- Joins one arm of a cargo drone to a corner of its box-shaped hub.
- Datum: the hub's centre at mid-height; x runs out along the arm, z up.
- The arm's root seats at x = 172. It has a 47.94 mm pilot, 2.5 long, on the x axis, and M6 threads at y ±34, z 0 and ±23. Wires need a 40 mm way on the same axis.
- The hub's floor and top are 4 mm plates with their inner faces at z ±31. Each has reamed 10 mm holes at (161.5, ±10.5) and 5.5 mm holes at (162.5, ±23) and (161, ±45).
- Two hub walls stand at 45° to the arm, their inner faces 151 from the centre. Their 4.5 mm holes lie 78 from each wall's middle, at z ±12.
- At peak thrust the arm bends the joint with 820 N m.
- 400 a year, for outdoor use.

The block must turn 820 N m of bending into forces in two thin plates. Their middles are 66 mm apart, so each plate takes 820 / 0.066 = 12.4 kN along the arm.

Screws in clearance holes would slip first. Two round bosses, 9.85 mm across, therefore stand 3.5 mm into each plate's reamed holes. Each carries 6.2 kN, or about 81 MPa of shear, which calls for 7075-T6. Bosses, pilot recess and threads must agree in position, so the block is milled from solid.

The body is 19 mm thick behind the arm's seat. The recess is 3.5 deep, so the 2.5 mm pilot never bottoms. Two wings, 27 long and 10 thick, run back along the walls and take their M4 screws. The threads are 6.5 deep. Their drill heads for the corner where wing and body meet, and stops 2.2 mm short of breaking through. A 7 mm radius where each wing leaves the body suits a stout cutter. The bearing faces are masked when the rest is anodised.

The part in CadQuery (millimetres):

```python
"""Corner block. x runs outward from the hub's centre."""

import math
import cadquery as cq

PITCH = {3: 0.5, 4: 0.7, 5: 0.8, 6: 1, 8: 1.25}
CLEAR = {3: 3.4, 4: 4.5, 5: 5.5, 6: 6.6, 8: 9}
HUB_H = 62
HUB_IN = 151  # centre to the inside of a wall
ROOT_R = 172  # centre to the seat of an arm root
BLOCK_HALF = HUB_IN * math.sqrt(2) - ROOT_R
BLOCK_T, WING_L, WING_T, BLOCK_FILLET = 19, 27, 10, 7
BLOCK_SCREWS = [(u, side * v) for u, v in ((162.5, 23), (161, 45)) for side in (-1, 1)]  # M5, along and across the arm
BLOCK_THREAD, WING_THREAD = 10, 6.5
BOSSES = [(161.5, side * 10.5) for side in (-1, 1)]  # they pass an arm's bending into floor and top as shear
BOSS_D = 9.85
BOSS_H = 3.5
WALL_SCREWS = [(side * 78, z) for side in (-1, 1) for z in (-12, 12)]  # M4
ROOT_BOLT_PITCH = 23
ROOT_BOLTS = [(side * 34, k * ROOT_BOLT_PITCH) for side in (-1, 1) for k in (-1, 0, 1)]  # M6
ROOT_PILOT = 48
ROOT_PILOT_L = 2.5
ROOT_BORE = 40


def polar(r, angle):
    return (r * math.cos(math.radians(angle)), r * math.sin(math.radians(angle)))


def drill_depth(m, thread):
    return thread + 3 * PITCH[m]


def tap_blind(body, plane, points, m, thread):
    """A blind thread down from each point of the plane, with the tap drill's run-out."""
    return (
        body.copyWorkplane(cq.Workplane(plane))
        .pushPoints(points)
        .hole(m, thread)
        .pushPoints(points)
        .hole(m - PITCH[m], drill_depth(m, thread))
    )


def wing_holes(side):
    """Where the walls' screws enter a corner block: the wing's outer plane, and the points on it."""
    plane = cq.Plane(origin=(*polar(HUB_IN, side * 45), 0), xDir=(0, 0, 1), normal=(*polar(1, side * 45), 0))
    return plane, [(z, across) for across, z in WALL_SCREWS if across * side > 0]


run, back = WING_L / math.sqrt(2), WING_T / math.sqrt(2)
heel = (ROOT_R - run - back, BLOCK_HALF + run - back)
half = [(ROOT_R, BLOCK_HALF), (ROOT_R - run, BLOCK_HALF + run), heel, (ROOT_R - BLOCK_T, sum(heel) - ROOT_R + BLOCK_T)]
block = (
    cq.Workplane("XY")
    .polyline(half + [(x, -y) for x, y in half[::-1]])
    .close()
    .extrude(HUB_H / 2, both=True)
    .edges("|Z")
    .filter(lambda e: abs(e.Center().x - ROOT_R + BLOCK_T) < 0.01)
    .fillet(BLOCK_FILLET)
)
block = block.union(
    cq.Workplane("XY").pushPoints(BOSSES).circle(BOSS_D / 2).extrude(HUB_H / 2 + BOSS_H, both=True)
)
block = (
    block.copyWorkplane(cq.Workplane("YZ", origin=(ROOT_R, 0, 0)))
    .moveTo(0, 0)
    .hole(ROOT_BORE, BLOCK_T)
    .moveTo(0, 0)
    .hole(ROOT_PILOT, ROOT_PILOT_L + 1)
    .pushPoints(ROOT_BOLTS)
    .hole(CLEAR[6], BLOCK_T)
)
for side in (-1, 1):
    face = cq.Plane(origin=(0, 0, side * HUB_H / 2), xDir=(1, 0, 0), normal=(0, 0, side))
    block = tap_blind(block, face, BLOCK_SCREWS, 5, BLOCK_THREAD)
    block = tap_blind(block, *wing_holes(side), 4, WING_THREAD)

result = block
```
